An elbow drive turns a flat link through 120°, and this part, clamped between the drive's output flange and the link, must end that travel at both ends. All angles are counter-clockwise as seen from the drive, about the output's axis. The flange has a 13.8 mm pilot, M4 screws at 0°, 120° and 240° and 4 mm pins at 55°, 180° and 300°, all at 15 mm radius, and a 2 mm code pin at 120° and 10 mm radius that marks this joint. The fixed stop is a screw head in a 12 mm rubber buffer, 35 mm from the axis; it stands at 180° when the elbow is straight and at 300° when it is fully bent. Its head rises 3 mm above the flange's face, and the link must pass over it. At peak torque the stop takes 514 N. Ten are needed a year.

The part is a washer with two lugs, so one flat plate does it. Laser-cut 7075-T6 needs no tooling for ten a year; the pin holes are drilled in a jig, because they carry torque and set the angle.

The thickness is 3.42 mm. That lifts the link 0.42 mm clear of the stop's head and still lets the lugs meet the buffer over the head's height.

The body is 41 mm across, just enough round the screws and pins. One lug ends at 180° and the other at 300°, on the outer sides of the 120° gap. Each has a hollow of 6 mm radius, so the buffer beds on a curve and not on an edge. At the body's rim a lug is about 14 mm deep: 514 × 14.5 / (3.42 × 14.2² / 6) = 65 MPa.

The pin at 55° stands out of step, so the part goes on one way only. A 2.2 mm hole takes the code pin, and a spacer for another joint will not lie down over it.

The part in CadQuery (millimetres):

```python
"""Left elbow spacer: z = 0 is the face on the link, and z points to the drive."""

import math
import cadquery as cq

TRAVEL = (0, 120)  # from stop to stop
PLATE = 3.42
CLEAR_M4 = 4.5
KEY_SLIP = 2.2
OUTPUT_PCD = 30
OUTPUT_HOLES = 6
PILOT_D = 13.8
OUTPUT_PIN_SLIP = 4.1
OUTPUT_KEY = 5  # one pin stands so many degrees out of step: spacer and link go on one way only
CODE_R = 10
STOP_R = 35
BUFFER_D = 12
SPACER_D, LUG_ROOT, LUG_W, LUG_END, LUG_CORNER, LUG_FOOT = 41, 16, 11, 39, 1, 2


def polar(r, degrees):
    return (r * math.cos(math.radians(degrees)), r * math.sin(math.radians(degrees)))


OUTPUT_SCREW_AT = [360 / OUTPUT_HOLES * k for k in range(0, OUTPUT_HOLES, 2)]
OUTPUT_PIN_AT = [a + 360 / OUTPUT_HOLES + (0 if k else -OUTPUT_KEY) for k, a in enumerate(OUTPUT_SCREW_AT)]
CODE_AT = 120
ZERO = 180  # the output's angle in the case when the joint is at 0

# At each end of the joint's travel a lug comes to the stop's buffer, which beds in its hollow.
lug = (
    cq.Workplane("XY")
    .polyline([(SPACER_D / 4, 0), (LUG_END, 0), (LUG_END, LUG_W), (SPACER_D / 4, LUG_ROOT)])
    .close()
    .extrude(PLATE)
    .cut(cq.Workplane("XY").center(STOP_R, 0).circle(BUFFER_D / 2).extrude(PLATE))
    .edges("|Z")
    .edges(">X")
    .fillet(LUG_CORNER)
)

blank = (
    cq.Workplane("XY")
    .circle(SPACER_D / 2)
    .extrude(PLATE)
    .union(lug.mirror("XZ").rotate((0, 0, 0), (0, 0, 1), ZERO + TRAVEL[0]))
    .union(lug.rotate((0, 0, 0), (0, 0, 1), ZERO + TRAVEL[1]))
    .edges("|Z")
    .filter(lambda e: abs(math.hypot(e.Center().x, e.Center().y) - SPACER_D / 2) < 1e-3)
    .fillet(LUG_FOOT)
)

result = (
    blank.faces(">Z")
    .workplane(origin=(0, 0, 0))
    .pushPoints([(0, 0)])
    .hole(PILOT_D + 0.2)
    .pushPoints([polar(OUTPUT_PCD / 2, a) for a in OUTPUT_SCREW_AT])
    .hole(CLEAR_M4)
    .pushPoints([polar(OUTPUT_PCD / 2, a) for a in OUTPUT_PIN_AT])
    .hole(OUTPUT_PIN_SLIP)
    .pushPoints([polar(CODE_R, CODE_AT)])
    .hole(KEY_SLIP)
)
```
